For a toy quadcopter's removable battery we need the lower part of the case, 200,000 a year. Datum: floor under the craft's centre, tail +y, mm. It slides in from the tail between walls 28 apart, on a floor at z 1.0 and under hooks at z 11.9, to y −8. The mouth at y 64.5 is open up to z 18 and should end up closed. The craft's floor, 1 thick, has a window 16 wide, y 51.7 to 60.35, for a catch that one finger frees with under 10 N. The pack weighs 23 g. Inside lie a cell, 25×42×8, from y 5.5; a socket, 9×4.5×5, facing the nose at y −7.1, z 2.9; and a charger, 15×9.6, at (5.4,58.1), z 7.6, with its 7.5×2.5 USB mouth towards +x. A lid closes it at z 10.9, with barbs 3 wide on both sides, at y −2.5 and 51, that catch at z 6.5. Dry use.

The catch flexes at every battery change, so I make the tray of polypropylene and let the catch be part of its floor. It is a tongue 12 wide, 1.4 thick and 11.2 long, with a 0.8 barb. With a modulus of 1,300 MPa, lifting it by 0.8 takes 1300 × 12 × 1.4³ × 0.8 / (4 × 11.2³) = 6 N, which one finger can do.

The tray is 27.6 wide, for 0.2 on each side, with 0.8 walls, and 1.1 at the rear. Its rear wall rises to z 17.8 and closes the mouth. Behind it a ribbed grip, 16 wide, stands out by 7.

Ribs and stops place the cell, socket and charger. Notches in the front and the +x side open to the plug and the USB lead. The windows for the lid's barbs need two slides in the mould; the rest opens straight.

The model, in FreeCAD:

```python
"""Battery tray."""

from math import radians, sqrt, tan

import FreeCAD as App
import Part
from FreeCAD import Vector

BORE_DRAFT = 0.6  # on walls and ribs, and in pockets
SEAM_Z = 18  # hull to upper shell
TAIL_Y = 64.5
PACK_W, PACK_FRONT_Y, PACK_Z, PACK_H, PACK_WALL, PACK_PLAY = 27.6, -8, 1.1, 10.6, 0.8, 0.2
CELL, CELL_Y = (25, 42, 8), 5.5  # with its protection board; the room ahead of it takes the socket's joints
GRIP_W, GRIP_L, GRIP_T, GRIP_RIBS = 16, 7, 1.2, (2.3, 4.3, 6.3)
LATCH_W = 12
LATCH_T = 1.4
LATCH_ROOT_Y = 48.7
LATCH_TIP_Y = 60
LATCH_BARB = 0.8
SNAP_YS = (-2.5, 51)
SNAP_W = 3
SNAP_Z = 6.5
CONNECTOR = (9, 4.5, 5)
CHARGER = (15, 9.6, 0.8)
CHARGER_Y = 58.1
USB_SHELL = (5.6, 7.5, 2.5)


def lean(height, draft):
    return abs(height) * tan(radians(draft))


def corners(points):
    """For each corner of a right-angled outline: the one before, itself, and the directions in and out."""
    for before, here, after in zip([points[-1], *points[:-1]], points, [*points[1:], points[0]]):
        yield before, here, (here - before).normalize(), (after - here).normalize()


def inset(points, by):
    """A right-angled outline, moved inward."""
    return [here + (b - a) * by for _, here, a, b in corners(points)]


def oblong(x0, x1, y0, y1):
    return [Vector(x0, y0, 0), Vector(x1, y0, 0), Vector(x1, y1, 0), Vector(x0, y1, 0)]


def wire_at(points, z, radius=0):
    points = [p + Vector(0, 0, z) for p in points]
    if not radius:
        return Part.makePolygon([*points, points[0]])
    edges = []
    for before, here, a, b in corners(points):
        start, end = here - a * radius, here + b * radius
        middle = here + (b - a) * (radius * (1 - sqrt(0.5)))
        edges.append(Part.LineSegment(before + a * radius, start).toShape())
        edges.append(Part.Arc(start, middle, end).toShape())
    return Part.Wire(edges)


def prism(points, z0, z1, draft=BORE_DRAFT, radius=0):
    """An outline drawn from z0 to z1, narrowing by its draft."""
    by = lean(z1 - z0, draft)
    wires = [wire_at(points, z0, radius), wire_at(inset(points, by), z1, radius and radius - by)]
    return Part.makeLoft(wires if z0 < z1 else wires[::-1], True, True)


def both_sides(*solids):
    return [copy for s in solids for copy in (s, s.mirror(Vector(0, 0, 0), Vector(1, 0, 0)))]


PACK_TOP_Z = PACK_Z + PACK_H
CONNECTOR_Z = PACK_Z + PACK_WALL + 1
LID_Z = PACK_TOP_Z - PACK_WALL
CAP_Y = TAIL_Y - 1.1  # the tray's rear wall rises to close the hull's mouth
SOCKET_FACE_Y = PACK_FRONT_Y + PACK_WALL + 0.1
CHARGER_X, CHARGER_Z = PACK_W / 2 - PACK_WALL - 0.1 - CHARGER[0] / 2, LID_Z - 0.05 - USB_SHELL[2] - CHARGER[2]


def tray_room(wall=PACK_WALL):
    return prism(inset(oblong(-PACK_W / 2, PACK_W / 2, PACK_FRONT_Y, CAP_Y + PACK_WALL), wall), LID_Z, PACK_Z + wall)


def tray_notch():
    """The plug's contacts enter here."""
    return prism(oblong(1.2 - CONNECTOR[0] / 2, CONNECTOR[0] / 2 - 1.2, PACK_FRONT_Y - 1, SOCKET_FACE_Y + 1), CONNECTOR_Z + 1, LID_Z + 1, -BORE_DRAFT)


def usb_notch():
    """The pack is charged through its side, and so only out of the craft."""
    half = USB_SHELL[1] / 2 + 0.1
    return prism(oblong(PACK_W / 2 - PACK_WALL - 0.5, PACK_W / 2 + 1, CHARGER_Y - half, CHARGER_Y + half), CHARGER_Z + CHARGER[2] - 0.1, LID_Z + 1, -BORE_DRAFT)


def snap_windows():
    """In the +x wall of the tray."""
    return [prism(oblong(PACK_W / 2 - PACK_WALL - 0.3, PACK_W / 2 + 2, y - SNAP_W / 2 - 0.2, y + SNAP_W / 2 + 0.2), SNAP_Z - 1.8, SNAP_Z + 0.05, 0) for y in SNAP_YS]


socket_x, socket_back = CONNECTOR[0] / 2, SOCKET_FACE_Y + CONNECTOR[1]
floor, side, charger_end = PACK_Z + 0.5, PACK_W / 2 - 0.5, CHARGER_X - CHARGER[0] / 2

tray = prism(oblong(-PACK_W / 2, PACK_W / 2, PACK_FRONT_Y, TAIL_Y), LID_Z, PACK_Z, BORE_DRAFT, 1)
tray = tray.fuse(prism(oblong(-PACK_W / 2, PACK_W / 2, CAP_Y, TAIL_Y), LID_Z, SEAM_Z - PACK_PLAY, BORE_DRAFT, 0.5))
# the grip, ribbed on both faces
tray = tray.fuse(prism(oblong(-GRIP_W / 2, GRIP_W / 2, CAP_Y + 0.1, TAIL_Y + GRIP_L), LID_Z, LID_Z - GRIP_T, 0, 1)).removeSplitter()
tray = tray.fuse([prism(oblong(1 - GRIP_W / 2, GRIP_W / 2 - 1, TAIL_Y + y - 0.45, TAIL_Y + y + 0.45), z, z + way * 0.4, 15)
                  for y in GRIP_RIBS for z, way in ((LID_Z, 1), (LID_Z - GRIP_T, -1))])
tray = tray.cut(tray_room())
tray = tray.fuse(both_sides(prism(oblong(socket_x - 1, socket_x + 1.1, PACK_FRONT_Y + 0.5, socket_back + 1), floor, CONNECTOR_Z + CONNECTOR[2] - 1))).removeSplitter()
tray = tray.cut(prism(oblong(-socket_x, socket_x, SOCKET_FACE_Y, socket_back), CONNECTOR_Z, LID_Z, -BORE_DRAFT))
tray = tray.cut([tray_notch(), usb_notch(), *both_sides(*snap_windows())])

# the cell's end stops; the rear one is the root of the latch
tray = tray.fuse([
    *both_sides(prism(oblong(side - 4, side, CELL_Y - PACK_WALL - 0.1, CELL_Y - 0.1), floor, PACK_Z + 5.5)),
    prism(oblong(-side, side, CELL_Y + CELL[1] + 0.1, LATCH_ROOT_Y), floor, PACK_Z + 5.5),
]).removeSplitter()
tray = tray.fuse(prism(oblong(-LATCH_W / 2 - 0.5, LATCH_W / 2 + 0.5, LATCH_ROOT_Y - 0.5, LATCH_TIP_Y + 0.5), floor, PACK_Z + LATCH_T, 0)).removeSplitter()

# the slit frees the latch
slit_y = LATCH_ROOT_Y + 0.1
slit = Part.makeBox(LATCH_W + 2, LATCH_TIP_Y + 1 - slit_y, PACK_Z + 2, Vector(-LATCH_W / 2 - 1, slit_y, 0))
slit = slit.cut(Part.makeBox(LATCH_W, LATCH_TIP_Y - slit_y, PACK_Z + 2, Vector(-LATCH_W / 2, slit_y, 0)))
tray = tray.cut(slit)

barb = [(LATCH_TIP_Y - 4, PACK_Z), (LATCH_TIP_Y - 1.5, PACK_Z - LATCH_BARB), (LATCH_TIP_Y, PACK_Z - LATCH_BARB), (LATCH_TIP_Y, PACK_Z)]
barb_wire = Part.makePolygon([Vector(-LATCH_W / 2, y, z) for y, z in [*barb, barb[0]]])
tray = tray.fuse(Part.Face(barb_wire).extrude(Vector(LATCH_W, 0, 0))).removeSplitter()

# the charger lies on three ribs, with a stop behind it
tray = tray.fuse([
    prism(oblong(LATCH_W / 2 + 2, side, CHARGER_Y - 3.5, CHARGER_Y - 2.5), floor, CHARGER_Z),
    prism(oblong(side - 4, side - 3, LATCH_TIP_Y + 1.3, CAP_Y + 0.5), floor, CHARGER_Z),
    prism(oblong(charger_end - 0.5, charger_end + 1, LATCH_TIP_Y + 1.4, CAP_Y + 0.5), floor, CHARGER_Z),
    prism(oblong(charger_end - 1.1, charger_end, LATCH_TIP_Y + 1.3, CAP_Y + 0.5), floor, CHARGER_Z + 1.5),
])

result = tray.removeSplitter()
Part.show(result)
```
